A folding bookshelf has a ladder frame on each side. The rail at the top of that frame is also where people take hold of the case to carry it.

- It fits between two uprights, 169.6 mm apart and 18 mm thick, flush with both their faces.
- The uprights end 20 mm above the rail's dowel centreline, and the rail must not stand above them. Their tops are rounded to R12 across the thickness.
- Each end takes two 8 x 30 dowels, 8 mm above and below that centreline and in the middle of the thickness, with half their length in the rail.
- One hand may lift the whole case by it: 11 kg, or 108 N.
- 40,000 a year, for heated rooms.

Strength is no issue here. With 108 N at mid-length, an 18 x 37 mm ash section sees 108 x 169.6 / 4 / 4,107 = 1.1 MPa. The height is there for the joint: it gives two dowels 16 mm apart, which stop the rail from twisting, with 8 mm of wood between the holes and 6.5 mm above the upper one.

At 37 mm the top is 18.5 mm above the centreline, 1.5 mm below the ends of the uprights. It is crowned to R12 to match them and to sit well in the hand. The crown falls about 4 mm to each face and stays clear of the dowel holes. The lower edges are eased by 1.5 mm.

The rail is sawn from planed strip, its crown is routed from both faces, and its ends are bored 16 mm deep for the dowels. The shoulders are square, so that glue and cramps pull the frame true. It is then painted.

The model, in CadQuery:

```python
"""Top rail."""

import math

import cadquery as cq

DEPTH = 290
THICK = 18  # all timber
STILE_W, RAIL_H = 40, 37
EASE = 1.5
CROWN_R = 12
SEAM = 0.4  # between hinge stile and rear stile: room for paint and swelling
REAR_X = DEPTH - STILE_W
SIDE_W = REAR_X - SEAM
SIDE_RAIL_L = SIDE_W - 2 * STILE_W
DOWEL_D = 8
DOWEL_DEPTH = 16
DOWEL_PAIR = (-8, 8)  # from the middle of a side rail


def crowned(height):
    """Section of a strip standing on edge, with its top crowned."""
    shoulder = height - CROWN_R + math.sqrt(CROWN_R**2 - (THICK / 2) ** 2)
    return (
        cq.Workplane("YZ", origin=(0, 0, -height / 2))
        .moveTo(-THICK / 2, 0)
        .lineTo(THICK / 2, 0)
        .lineTo(THICK / 2, shoulder)
        .threePointArc((0, height), (-THICK / 2, shoulder))
        .close()
    )


def dowelled_rail(section):
    """A side frame's rail along x, with two dowel holes in each end."""
    rail = section.extrude(SIDE_RAIL_L / 2, both=True)
    for end in ("<X", ">X"):
        rail = (
            rail.faces(end)
            .workplane(origin=(0, 0, 0))
            .pushPoints([(0, dz) for dz in DOWEL_PAIR])
            .hole(DOWEL_D, DOWEL_DEPTH)
        )
    return rail


result = dowelled_rail(crowned(RAIL_H)).edges("|X and <Z").fillet(EASE)
```
